Behind the flat acrylic window of a 500 m camera housing, this ring carries the sea's whole push into the tube. The tube has an 80.2 mm counterbore whose floor narrows to a 73 mm bore; taking that floor as zero, the window, 80 mm across and 25.4 mm thick, lies ahead on a 0.8 mm gasket that is cut to suit the ring. A 36 mm lens looks out from 2 mm behind the floor and needs a wide view. The pressure is 5 MPa on the window's full face, the ring itself stays dry, and 20 are needed a year.

The push is 5 × π/4 × 80² = 25 kN. Laid straight on the tube's floor, the acrylic would span 73 mm and bear on a rim 3.5 mm wide, at about 30 MPa. The ring brings the support inward to a 56 mm aperture. The window then bears on its gasket at about 11 MPa and bends much less.

The ring is turned from 6061-T6 tube: 80.1 mm outside, an easy fit in the counterbore, and 12 mm thick. It rests on the narrow floor at about 33 MPa, which aluminium takes well. Because it is loaded further in than it is supported, it tries to roll; at 12 mm thickness that stresses it with roughly 60 MPa, against a yield of 276.

The 56 mm opening leaves 10 mm round the lens for the view. Its edge under the gasket is rounded to 0.8 mm, so that it cannot cut in under load. Hard anodising matches the tube.

CAD program (build123d, mm):

```python
"""Window seat."""

from functools import cache
from build123d import *

WINDOW_D = 80
APERTURE = 56
SEAT_T = 12


def half_section(*points):
    """The (radius, z) outline of a turned piece; a third number chamfers that corner, or rounds it if negative."""
    with BuildSketch(Plane.XZ) as shape:
        Polygon(*[p[:2] for p in points], align=None)
        for r, z, *edge in points:
            if edge:
                (chamfer if edge[0] > 0 else fillet)(shape.vertices().sort_by_distance((r, z, 0))[0], abs(edge[0]))
    return shape.sketch


@cache
def make_window_seat():
    with BuildPart() as seat:
        revolve(half_section((APERTURE / 2, 0, 0.5), (WINDOW_D / 2 + 0.05, 0, 0.4), (WINDOW_D / 2 + 0.05, SEAT_T, 0.3), (APERTURE / 2, SEAT_T, -0.8)), Axis.Z)
    return seat.part


result = make_window_seat()
```
